A moulded foam block fills the bow's bilge in a flooding polyethylene hull and, when submerged, pushes up with about 200 N; one strip on each side must hold it down and pass its lift to the hull. Along its sides the block's top is flat and runs from x = 1,380 to 2,100 mm, measured from the transom, and at that height the hull's inner side lies 224 mm from the centreline at x = 1,380, 184 at 1,650 and 126 at 1,920. We need 200 strips a year, for constant sea water, and they go in after the foam.

Each strip carries about 100 N, so stiffness is no problem; the joint to the hull decides. Polyethylene welds to polyethylene with hot air, and a strip 560 mm long spreads the load to 0.18 N per mm of weld.

I rout it from 8 mm sheet, 25 mm wide across the boat, with its outer edge following the hull's curve. The foam already lies beneath, so the weld is a fillet laid from above, and it must be 4 mm thick at its throat. Even if all the lift acted at the inner edge, bending in that throat would be 0.18 x 25 / 2.7 = 1.7 MPa; a hot-air weld in polyethylene bears about 2.5 MPa for years. It runs from x = 1,390 to 1,950 and leaves the narrow end of the foam free. The edges are cut square, so the same piece, turned over, fits the other side. There are no holes, since the weld is its only fixing.

The part in OpenSCAD (millimetres):

```openscad
// Fore stringer.

$fn = 96;

BULKHEAD_T = 8;
STRINGER_W = 25;
FORE_STRINGER_X = [1390, 1950];
WATERLINE = [  // x, half-width inside the hull at the top of the foam, slope
    [1380, 224.003, -0.10233],
    [1650, 184.399, -0.1877],
    [1920, 125.635, -0.2390],
    [2170, 62.711, -0.2615]];
STEP = 10;

// The smooth curve between two stations.
function fair(a, b, x) =
    let (h = b[0] - a[0], t = (x - a[0]) / h)
    a[1] + (b[1] - a[1]) * t * t * (3 - 2 * t)
    + h * t * (1 - t) * (a[2] * (1 - t) - b[2] * t);

function half_width(x, i = 0) =
    x <= WATERLINE[i + 1][0] ? fair(WATERLINE[i], WATERLINE[i + 1], x) : half_width(x, i + 1);

module strip() {
    xs = [for (x = [FORE_STRINGER_X[0] : STEP : FORE_STRINGER_X[1]]) x];
    n = len(xs);
    polygon(concat(
        [for (x = xs) [x, half_width(x) - STRINGER_W]],
        [for (i = [n - 1 : -1 : 0]) [xs[i], half_width(xs[i])]]));
}

linear_extrude(height = BULKHEAD_T) strip();
```
